This is the left wall of a wooden gravity bird feeder, used under cover; 2,000 are needed a year. Positions are in mm, back from the front face, then up from the underside. The wall holds a floor (20–89, 0–6), a back (89–95, full height), a trough floor (37–89, 26–32) and a bar (34–43, 32–53, top edges rounded 3). These four reach 3 mm past the wall's inner face. A rail (0–6, from 145 to the roof) ends at that face. A perch tenon, 7.9 across and 2.8 long with a 0.5 chamfer at its end, is centred at 8.5, 47.5. A removable pane, 2 thick, leans forward at 63.5° from horizontal with its lower front edge at 75, 44; it enters 2.25 mm. The roof slopes at 27° and meets the rear edge at 225. The perch brings 50 N, the rail 35 N.

The cross pieces all meet this wall from inside, so I put every seat on its inner face and rout them in one setting from 6 mm plywood. All are 3 mm deep, which leaves 3 mm behind them.

The housings for trough floor and bar are 0.4 mm wider than their pieces, for glue and saw scatter. The bar's has 0.5 mm above it for swelling. The floor's rebate starts 3 mm early, so its round corner clears the floor's square one. The perch gets an 8 mm blind hole; 50 N on the 7.9 × 2.3 mm behind the tenon's chamfer is 2.8 MPa.

The pane's groove is 2.5 mm wide and open at the top, so the glass slides out. It runs 3 mm past the pane's lower edge, which keeps the cutter's round end clear of the glass. The rail simply butts against the face. Ten 0.8 mm pilot holes place the brads in the middle of the joining edges.

CAD program (FreeCAD, mm):

```python
"""Left side. Its inner face lies on x = 0."""

from math import radians, tan
import FreeCAD as App
import Part
from FreeCAD import Vector

DEPTH = 95
PLY = 6
REAR_H = 225  # sides, at the rear edge
SLOPE = 27  # of the roof
RAIL_Z = 145  # top of the opening
FLOOR_Y = 20  # leaves room for a finger behind the drawer's lower lip
HOUSING = 3  # depth of all rebates, housings and mortises
CORNER_R = 3  # at the end of a stopped rebate
FIT = 0.4  # room for glue and the saw's scatter across a housing
BACK_Y = DEPTH - PLY
RISE = tan(radians(SLOPE))
FRONT_H = REAR_H - DEPTH * RISE
BAR_Y = 34
BAR_T = 9
BAR_TOP = 53
BAR_R = 3
TROUGH_TOP = 32  # the trough's floor carries the bar and roofs the drawer
TROUGH_Z = TROUGH_TOP - PLY
TROUGH_Y = BAR_Y + BAR_R
HOUSING_TOP = BAR_TOP + 0.5  # room for the bar to swell
PERCH_Y = 8.5
PERCH_Z = 47.5
MORTISE_D = 8
PANE_ANGLE = 63.5
PANE_Y = 75  # lower front edge, where it sits on the stops
PANE_Z = 44
GROOVE_W = 2.5  # takes 2 mm float glass
GROOVE_DEPTH = 3
GROOVE_RUN_ON = 3  # past the pane's edge, behind the stop
BRAD_PILOT = 0.8
BRAD_END = 10  # from the end of a board
SIDE_BRADS = [  # (y, z) in each side
    *[(DEPTH - PLY / 2, z) for z in (2 * BRAD_END, REAR_H / 2, REAR_H - 2 * BRAD_END)],  # back
    *[(y, PLY / 2) for y in (BACK_Y - BRAD_END, FLOOR_Y + BRAD_END)],  # floor
    *[(y, TROUGH_Z + PLY / 2) for y in (BACK_Y - BRAD_END, TROUGH_Y + BRAD_END)],  # trough floor
    (BAR_Y + BAR_T / 2, BAR_TOP - BRAD_END),  # inner bar
    *[(PLY / 2, z) for z in (RAIL_Z + BRAD_END, FRONT_H - BRAD_END)],  # rail
]
SIDE_OUTLINE = [(0, 0), (0, FRONT_H), (DEPTH, REAR_H), (DEPTH, 0)]


def housing(y, z, width, height, corner_r=0):
    """Block to cut from the inner face, its corners rounded if corner_r is given."""
    block = Part.makeBox(HOUSING, width, height, Vector(-HOUSING, y, z))
    if corner_r:
        corners = [e for e in block.Edges if e.BoundBox.XLength > HOUSING / 2]
        block = block.makeFillet(corner_r, corners)
    return block


# rebate for the floor
floor_rebate = housing(FLOOR_Y - CORNER_R, -PLY, DEPTH + PLY, 2 * PLY, CORNER_R)

# housing for the inner bar
bar_housing = housing(
    BAR_Y - FIT / 2, TROUGH_Z, BAR_T + FIT, HOUSING_TOP - TROUGH_Z, BAR_R + FIT / 2
)

# groove for the pane, open at the top
end_y = GROOVE_W / 2 - GROOVE_RUN_ON
groove_end = Part.Arc(
    Vector(0, end_y, 0),
    Vector(0, -GROOVE_RUN_ON, -GROOVE_W / 2),
    Vector(0, end_y, -GROOVE_W),
).toShape()
groove_sides = Part.makePolygon([
    Vector(0, end_y, -GROOVE_W),
    Vector(0, REAR_H, -GROOVE_W),
    Vector(0, REAR_H, 0),
    Vector(0, end_y, 0),
])
groove = Part.Face(Part.Wire([groove_end] + groove_sides.Edges)).extrude(
    Vector(-GROOVE_DEPTH, 0, 0)
)
groove.rotate(Vector(0, 0, 0), Vector(1, 0, 0), 180 - PANE_ANGLE)
groove.translate(Vector(0, PANE_Y, PANE_Z))

outline = [Vector(0, y, z) for y, z in SIDE_OUTLINE]
side = Part.Face(Part.makePolygon(outline + outline[:1])).extrude(Vector(-PLY, 0, 0))
side = side.cut(floor_rebate)
# rebate for the back
side = side.cut(housing(BACK_Y, 0, PLY, REAR_H))
# housing for the trough's floor
side = side.cut(housing(TROUGH_Y, TROUGH_Z, DEPTH - TROUGH_Y, PLY + FIT))
side = side.cut(bar_housing)
side = side.cut(
    Part.makeCylinder(MORTISE_D / 2, HOUSING, Vector(-HOUSING, PERCH_Y, PERCH_Z), Vector(1, 0, 0))
)
side = side.cut(groove)
for y, z in SIDE_BRADS:
    side = side.cut(
        Part.makeCylinder(BRAD_PILOT / 2, PLY, Vector(-PLY, y, z), Vector(1, 0, 0))
    )

result = side.removeSplitter()
Part.show(result)
```
